The rear wheels of a floor scrubber turn on ball bearings, and water from the floor must not reach them from outside. This part closes the hub.

Depths are measured inward from the hub's outer face, in mm:
- The bore is 51.98 across, with a 0.5 chamfer; the outer bearing lies 15 deep.
- The hub's face is flat from 53 to 70 across.
- Inside, an axle screw's head, 16 across, comes up to 2 below the face. Under it, from 12 to 15 deep, is a washer 32 across.
- The part turns with the wheel, at about 70 rpm, and must not touch the screw or washer.
- It may stand 6 proud of the hub.
- It has to come off for service and go back on.
- 600 a year.

Acetal suits a cap that is pressed in and prised out: it is tough, takes up no water to speak of, and turns cleanly from rod in one colour, so it needs no paint.

A ring 11 deep enters the bore and stops 4 short of the bearing. It is 52.07 across, 0.09 over the bore. That strains it by 0.17%, or about 5 MPa, which holds the cap without a screw.

The press fit alone might weep, so a groove takes a 49 × 2 O-ring. The gap left for it is 1.59, which squeezes the ring by a fifth.

The ring is hollowed to 42, clear of the 32 mm washer. The 4 mm disc, 70 across, lies on the hub's face and passes 2 above the screw. Its chamfered edge stands 4 proud.

A plain disc couldn't be prised out: it ends where the flat of the hub's face ends, and no blade gets under it. So the disc's underside has two opposite notches at its edge, 10 wide, 1.5 deep and reaching 5 inward. They leave 2.5 of the disc above them, and don't touch the ring or its seal. They are milled after turning, and their inner corners are rounded by 2 for a 4 mm cutter.

The part in CadQuery (millimetres):

```python
"""Hub cap. z is the wheel's axis and points outward; the hub's outer face is at z = 77."""

import cadquery as cq

# profile of (radius, z), with a groove for an O-ring 49x2
profile = [
    (21, 66), (25.4, 66), (26.035, 67), (26.035, 70), (24.4, 70), (24.4, 72.7), (26.035, 72.7),
    (26.035, 77), (35, 77), (35, 80), (34, 81), (0, 81), (0, 77), (21, 77),
]
part = cq.Workplane("XZ").polyline(profile).close().revolve(360, (0, 0), (0, 1))

# notches for prising the cap out
notch = (
    cq.Workplane("XY", origin=(0, 0, 77))
    .center(33, 0)
    .rect(6, 10)
    .extrude(1.5)
    .edges("|Z and <X")
    .fillet(2)
)
part = part.cut(notch).cut(notch.mirror("YZ"))

result = part
```
